- Closes the top of a spinning spray disc, so that liquid runs outwards in its channels and cannot spill over.
- Datum: the plane of the disc's rib tops, on the axis; z up.
- The disc is acetal, 80 mm across. Its 18 ribs run from radius 13 to 33; a ring of teeth that throws the drops starts at 36.5.
- A fixed spout pours in from above and ends at z = 10. It is 21 mm outside there and 21.5 mm at z = 12.
- Fixed screw heads on a 16 mm radius reach down to z = 12.3.
- It turns with the disc at up to 15,000 rpm, wet with pesticide. Balance matters.
- 40,000 a year.

At 15,000 rpm the cover must be light, round and fast to the disc. I mould it in acetal, so that it can be welded onto the rib tops. Screws would upset the balance. The rib tops are flat, and an ultrasonic weld in acetal needs a ridge that melts first, which a flat underside would not give it. So the underside has 18 radial ridges, one over each 1.2 mm wide rib, from radius 14 to 32, 0.5 mm high and 0.6 mm wide at the foot.

Nothing on the part centres it: the teeth end level with the ribs, below its tabs. It weighs about 10 g, and 0.1 mm off centre it pulls with 0.010 kg × 0.0001 m × (1,571 rad/s)², about 2.5 N. So the weld fixture centres its neck on the disc's bore and turns the ridges onto the ribs by the tabs, and each welded disc is balanced.

The plate is 1.6 mm thick and 70 mm across, with 18 small tabs out to a 36.2 mm radius, one in line with each rib. With 24 of them, the fixture would find the ribs in only one position of four. It ends inside the teeth, so drops leave them freely. The rim runs at 55 m/s; 1,420 kg/m³ × 55² is about 4 MPa, far below what acetal carries.

A neck rises to z = 12 round the spout, overlaps it by 2 mm and catches splashes. Its 24 mm bore leaves at least 1.2 mm all round. Its upper edge passes the rounded screw heads by about 1 mm, so the disc's height must be checked at assembly. The neck tapers outside and inside to leave the mould.

The model, in FreeCAD:

```python
"""Disc cover."""

import FreeCAD as App
import Part
from FreeCAD import Vector

DISC_D = 80
DISC_RIBS = 18

AXIS = Vector(0, 0, 1)

profile = Part.makePolygon([
    Vector(12.5, 0, 0),
    Vector(DISC_D / 2 - 5, 0, 0),
    Vector(DISC_D / 2 - 5, 0, 1.6),
    Vector(14.3, 0, 1.6),
    Vector(13.6, 0, 12),
    Vector(12, 0, 12),
    Vector(12.5, 0, 0),
])
cover = Part.Face(profile).revolve(Vector(0, 0, 0), AXIS, 360)

# round the foot of the collar
foot = [e for e in cover.Edges
        if isinstance(e.Curve, Part.Circle) and abs(e.Curve.Radius - 14.3) < 1e-4]
cover = cover.makeFillet(1, foot)

# the weld fixture turns the cover by these tabs
tab = Part.makeBox(2.4, 3, 1.6, Vector(DISC_D / 2 - 5 - 2.4 / 2, -3 / 2, 0))

# melts first in the weld
ridge = Part.Face(Part.makePolygon([
    Vector(14, -0.3, 0),
    Vector(14, 0, -0.5),
    Vector(14, 0.3, 0),
    Vector(14, -0.3, 0),
])).extrude(Vector(18, 0, 0))

angles = [360 * k / DISC_RIBS for k in range(DISC_RIBS)]
cover = cover.multiFuse([tab.rotated(Vector(0, 0, 0), AXIS, a) for a in angles]).removeSplitter()
cover = cover.multiFuse([ridge.rotated(Vector(0, 0, 0), AXIS, a) for a in angles]).removeSplitter()

result = cover
Part.show(result)
```
